- Drives the leg of a small robot that rears up before it jumps.
- Mates with a 52-tooth spur gear: module 0.8, 20° pressure angle, 4.5 mm wide. Shaft centres are 31.2 mm apart and fixed.
- Datum: the shoulder of the driving shaft. The gear lies from 0.5 to 5.0 mm; a clip on the shaft sits at 5.05 mm.
- The shaft between shoulder and clip is a hexagon, 6.92 mm across flats.
- A clutch behind the gear slips at 6.8 N m, which limits the tooth load to 327 N.
- At most 67 rpm, both directions, in short moves.
- Greased, in a closed bay; shocks from landings.
- 100 a year.

The centre distance leaves 62.4/0.8 - 52 = 26 teeth, a 2:1 reduction. That is enough teeth to avoid undercutting, so a standard form will do.

The worst load is a slipping clutch. With a form factor of 0.35, the root stress is 327/(4.5 x 0.8 x 0.35) = 260 MPa. Quenched and tempered 42CrMo4 carries that with a good margin.

The flanks decide the heat treatment. Their contact pressure is 190 x 2.5 x sqrt(327/(4.5 x 20.8) x 1.5) = 1090 MPa, and quenched and tempered 42CrMo4 endures only about 750 for good. For the few turns of a slipping clutch, up to 100,000 in all, it endures 1.6 times that, 1200 MPa. But a load 20% higher at one end of the teeth raises the pressure there to 1090 x sqrt(1.2) = 1190 MPa, which leaves nothing to spare. So the teeth are nitrided: they then endure about 1000 MPa for good, and 1.3 times that, 1300 MPa, for those few turns. The gear's flanks see the same pressure and must be as hard.

The blank is turned from quenched and tempered bar, the teeth are hobbed, a 7 mm hexagon is broached through, and the pinion is nitrided last. The hexagon passes the torque without a key or set screw and leaves over 5 mm of steel between its corners and the tooth roots.

I make the pinion 5 mm wide. It fills the space between shoulder and clip with 0.05 mm of play, and overlaps the gear's whole width. The tooth form includes 0.06 mm of backlash, since the centres can't be adjusted.

The part in CadQuery (millimetres):

```python
"""Leg pinion."""

from math import acos, cos, pi, radians, sin, tan
import cadquery as cq


def tooth_gap(module, teeth, backlash):
    """The gap between two involute teeth (20 degrees), about the x axis, as one flank from root to beyond the tip."""
    pitch = module * teeth / 2
    base, root = pitch * cos(radians(20)), pitch - 1.25 * module
    involute = lambda r: tan(acos(min(base / r, 1))) - acos(min(base / r, 1))
    half = lambda r: pi / (2 * teeth) + backlash / (2 * pitch) - involute(pitch) + involute(r)
    return [(r * cos(half(r)), r * sin(half(r))) for r in (root + (2.35 * module) * k / 6 for k in range(7))]


SPUR_M = 0.8
SPUR_TEETH = 26
BACKLASH = 0.06
Y_GEAR = 123
GEAR_W = 4.5
Y_SPUR = 122.5


def spur(teeth, width):
    """A spur gear with a tooth on the x axis."""
    flank = tooth_gap(SPUR_M, teeth, BACKLASH)
    mirrored = [(x, -y) for x, y in reversed(flank)]
    gap = (
        cq.Workplane("XY")
        .moveTo(*flank[0])
        .spline(flank[1:], includeCurrent=True)
        .lineTo(*mirrored[0])
        .spline(mirrored[1:], includeCurrent=True)
        .close()
        .extrude(width)
    )
    gear = cq.Workplane("XY").circle(SPUR_M * (teeth + 2) / 2).extrude(width)
    for i in range(teeth):
        gear = gear.cut(gap.rotate((0, 0, 0), (0, 0, 1), (i + 0.5) * 360 / teeth))
    return gear


SPUR_W, SPUR_HEX = Y_GEAR + GEAR_W - Y_SPUR, 7

bore = cq.Workplane("XY").polygon(6, SPUR_HEX / cos(radians(30))).extrude(SPUR_W)
result = spur(SPUR_TEETH, SPUR_W).cut(bore)
```
